Four racks of patient samples and reagents stand side by side in this tray, which must locate them for a needle and lead spills away. Coordinates start on the bench under the machine's middle: x right, y rear, z up. The racks' feet are up to 51 x 253.3 mm; the racks' middles are at x = -134.5, -82, -29.5 and 23, and their feet run from y = -232.3 to 21. They stand at z = 48. The base's top is at z = 33, with fixing points at x = -145 and 30, y = -235 and 15. The base is 5 mm thick, and open from x = -123 to 7 and y = -205 to -15. The deck's opening above spans x = -163 to 52 and y = -264 to 34, and its lower edge is at z = 58. Spills leave by a 12 mm hole in the casing's floor, z = 21 to 24, at (-56, -110). A 0.5 mm sensing plate of 210 x 272 mm is bonded under the racks. Full racks weigh about 3 kg together. 1,000 trays a year.

A wet, shallow part with many locating features is best moulded, and ABS is stiff enough for 3 kg on a 3 mm floor.

The tray measures 225 x 309 mm, so it reaches about 5 mm past the deck's opening all round and catches what runs down the edge. Its rim at z = 57.5 stays 0.5 mm under the deck.

Five ribs, 3 mm high, guide the racks: three fit the 1.5 mm gaps between them, and one stands beside each outer rack. At each end of a rack stand two stops, which leave the longest foot about 0.6 mm of play. They are 8 mm high and slope back above 3 mm, so a rack dropped slightly out of place slides in. Liquid passes between ribs and stops, but a level floor alone doesn't let it get freely to the drain: an unbroken middle rib crosses the drain's mouth, and 51 mm feet leave only about 0.12 mm open on either side of that rib. So all five ribs are broken for 10 mm at y = -110, and a groove 8 mm wide crosses the floor there, 0.5 mm deep beside the walls and 1.5 mm at the drain. Spills at the racks' ends reach it along the side walls, where over 3 mm is open beside the outer ribs. The rest of the floor is level, because the racks stand on it, so drops and shallow puddles stay there and must be wiped up.

The groove leaves 1.5 mm of floor at the drain, midway between the feet. The racks' 29 N, spread over the 250 mm between the feet, make about 910 N mm there. That is 11 MPa even if all 218 mm of the floor's width were so thin and the walls gave no help; ABS yields at about 40.

The drain is a tapered spout that ends at z = 23, inside the casing's hole. Its bore widens upward from 5 to 6.3 mm, so its core must be drawn upward. A rib over its mouth would trap that core; the gap in the middle rib lets it out. Four hollow feet, 12 mm tall, take 2.9 mm tapping screws from under the base. The floor's underside is otherwise flat for the sensing plate.

The part in FreeCAD (millimetres):

```python
"""Rack tray."""

import FreeCAD as App
import Part
from FreeCAD import Vector

Z = Vector(0, 0, 1)
FOOT_H = 21
TRAY_Z = 48
RACK_L = 254
RACK_X, RACK_PITCH, RACK_Y = -134.5, 52.5, -233
RACK_STOP_X, RACK_STOPS = 14, (0.4, RACK_L + 0.3)  # the stops at the two ends of each rack
RACK_STOP = [(-1, 0, 9, 0.9), (3, 0.05, 8, 0.8), (8, 3, 5.5, 0.7)]  # height, face, back, half thickness; the upper part leads the rack in
BASE_Z = 33
TRAY, TRAY_RIM, TRAY_WALL = (-168, 57, -269, 40), 57.5, 3  # x0, x1, y0, y1
TRAY_FEET, TRAY_DRAIN = [(x, y) for x in (-145, 30) for y in (-235, 15)], (-56, -110)
RIB_GAP, DRAIN_GROOVE = 10, (8, 0.5, 1.5)  # the break in each rib at the drain; the groove's width, and its depth beside the walls and at the drain


def cone(d0, d1, at, way, length):
    return Part.makeCone(d0 / 2, d1 / 2, length, Vector(*at), way)


def rounded_pocket(rows):
    """A ruled loft through rounded rectangles (z, x0, x1, y0, y1, radius)."""
    rings = []
    for z, x0, x1, y0, y1, r in rows:
        corners = [(x0 + r, y0 + r, 180), (x1 - r, y0 + r, 270), (x1 - r, y1 - r, 0), (x0 + r, y1 - r, 90)]
        arcs = [Part.makeCircle(r, Vector(x, y, z), Z, a, a + 90) for x, y, a in corners]
        sides = [
            Part.makeLine(Vector(x0 + r, y0, z), Vector(x1 - r, y0, z)),
            Part.makeLine(Vector(x1, y0 + r, z), Vector(x1, y1 - r, z)),
            Part.makeLine(Vector(x1 - r, y1, z), Vector(x0 + r, y1, z)),
            Part.makeLine(Vector(x0, y1 - r, z), Vector(x0, y0 + r, z)),
        ]
        rings.append(Part.Wire([edge for pair in zip(arcs, sides) for edge in pair]))
    return Part.makeLoft(rings, True, True)


RACKS = [Vector(RACK_X + k * RACK_PITCH, RACK_Y, TRAY_Z) for k in range(4)]


def tray_hollow():
    """Ribs at its sides and stops at its ends give each rack a pocket of its own; the ribs are broken where the groove passes to the drain."""
    x0, x1, y0, y1 = TRAY
    hollow = rounded_pocket([(z, x0 + t, x1 - t, y0 + t, y1 - t, 9) for z, t in ((TRAY_Z, TRAY_WALL + 0.3), (TRAY_RIM + 1, TRAY_WALL))])
    ribs = []
    for x in (RACK_X + (k - 0.5) * RACK_PITCH for k in range(len(RACKS) + 1)):
        for front, rear in ((RACK_Y, TRAY_DRAIN[1] - RIB_GAP / 2), (TRAY_DRAIN[1] + RIB_GAP / 2, RACK_Y + RACK_L)):
            ribs.append(rounded_pocket([(z, x - t, x + t, front, rear, 0.4) for z, t in ((TRAY_Z - 1, 0.65), (TRAY_Z + 3, 0.55))]))
    stop = rounded_pocket([(z, -t, t, face, back, 0.4) for z, face, back, t in RACK_STOP])
    stops = []
    for rack in RACKS:
        for s in (-1, 1):
            for y, turn in zip(RACK_STOPS, (180, 0)):
                place = App.Placement(rack + Vector(s * RACK_STOP_X, y, 0), App.Rotation(Z, turn))
                stops.append(stop.transformed(place.toMatrix()))
    return hollow.cut(ribs + stops)


def drain_groove():
    """It crosses the floor through the gaps in the ribs, and falls from both sides to the drain."""
    (x0, x1, _, _), (middle, y), (width, shallow, deep) = TRAY, TRAY_DRAIN, DRAIN_GROOVE
    start, end, top = x0 + TRAY_WALL + 1, x1 - TRAY_WALL - 1, TRAY_Z + 1
    fall = [(start, top), (start, TRAY_Z - shallow), (middle, TRAY_Z - deep), (end, TRAY_Z - shallow), (end, top), (start, top)]
    floor = Part.Face(Part.makePolygon([Vector(x, y - width, z) for x, z in fall])).extrude(Vector(0, 2 * width, 0))
    depth = deep + 1
    low, high = width / 2 - 0.03 * depth, width / 2 + 0.03  # its sides lean, so that it draws upward
    section = [(-low, -depth), (low, -depth), (high, 2 - 1), (-high, 2 - 1), (-low, -depth)]
    sides = Part.Face(Part.makePolygon([Vector(start - 1, y + v, TRAY_Z + h) for v, h in section])).extrude(Vector(end - start + 2, 0, 0))
    return floor.common(sides)


x0, x1, y0, y1 = TRAY
floor = TRAY_Z - TRAY_WALL
tray = rounded_pocket([(z, x0 + t, x1 - t, y0 + t, y1 - t, 12) for z, t in ((floor, 0.3), (TRAY_RIM, 0))])
tray = tray.cut(tray_hollow())
tray = tray.cut(drain_groove())
tray = tray.fuse([cone(7, 7.4, (x, y, BASE_Z), Z, floor - BASE_Z) for x, y in TRAY_FEET])
tray = tray.cut([cone(2.4, 2.1, (x, y, BASE_Z), Z, floor - BASE_Z) for x, y in TRAY_FEET])
tray = tray.fuse(cone(9, 9.8, (*TRAY_DRAIN, FOOT_H + 2), Z, floor - FOOT_H - 2))
tray = tray.cut(cone(5, 6.4, (*TRAY_DRAIN, FOOT_H + 2), Z, TRAY_Z - FOOT_H - 2))

result = tray
Part.show(result)
```
